A benchtop analyser weighing 1,600 N stands on this surface, the top of a wheeled cart 1,000 mm wide and 800 deep. From the cart's front left corner, the analyser's four feet, each 48 mm across, stand at 110 and 890 mm along and 180 and 730 mm back; the front pair carries about two thirds of the weight. Corner posts 70 mm square come up through the surface and end level with it. It rests on the folded upper edges of four 1.5 mm panels and is held from below by eight M4 screws, all 43 mm in from the outside and 150 mm from the ends of each side. Hands lean on its rim, and solvents may be spilt on it. One is needed per cart, 40 a year.

The front feet bring about 530 N each, 108 mm from the side panel's wall: 530 × 108 = 57 N m. If only a strip 100 mm wide carries it, 5 mm plate has 100 × 5² / 6 = 417 mm³, and the stress is 137 N/mm², about two thirds of what stainless 304 bears before it yields. The plate does give slightly, so the analyser should be levelled after it is set down.

The same 5 mm takes M4 threads directly, so screws from below need no nuts and the upper face has no heads.

The plate measures 998 x 798 mm, 1 mm inside the cart's outline all round, with a 70 mm notch at each corner for the posts. It is laser-cut from brushed stainless and tapped, with no folds and no coating to scratch. After cutting, the upper rim is deburred for the hands.

The part in FreeCAD (millimetres):

```python
"""Cart top."""

import FreeCAD as App
import Part
from FreeCAD import Vector

POST = 70
BOLT_DEPTH = 43
CART_W = 1000
CART_DEEP = 800
CART_TOP_T = 5
CART_TOP_BOLT = 150


def size_of(pair):
    return pair[1] - pair[0]


def drill(shape, points, d, depth):
    return shape.cut([Part.makeCylinder(d / 2, depth, Vector(x, y, 0)) for x, y in points])


def slab(corners, z, radius):
    """An outline with rounded corners, from z[0] to z[1]."""
    points = [Vector(x, y, z[0]) for x, y in corners]
    outline = Part.Face(Part.makePolygon(points + points[:1]))
    plate = outline.extrude(Vector(0, 0, size_of(z)))
    upright = [e for e in plate.Edges if e.BoundBox.ZLength > size_of(z) / 2]
    return plate.makeFillet(radius, upright)


def notched(x, y, notch):
    """The outline of a plate that lies between four corner posts."""
    (a, b), (c, d), n = x, y, notch
    return [(a + n, c), (b - n, c), (b - n, c + n), (b, c + n), (b, d - n), (b - n, d - n), (b - n, d), (a + n, d), (a + n, d - n), (a, d - n), (a, c + n), (a + n, c + n)]


CART_TOP_SCREWS = [(u, v) for u in (CART_TOP_BOLT, CART_W - CART_TOP_BOLT) for v in (BOLT_DEPTH, CART_DEEP - BOLT_DEPTH)] + \
                  [(u, v) for u in (BOLT_DEPTH, CART_W - BOLT_DEPTH) for v in (CART_TOP_BOLT, CART_DEEP - CART_TOP_BOLT)]

part = slab(notched((1, CART_W - 1), (1, CART_DEEP - 1), POST), (0, CART_TOP_T), 2)
part = drill(part, CART_TOP_SCREWS, 4, CART_TOP_T)

result = part
Part.show(result)
```
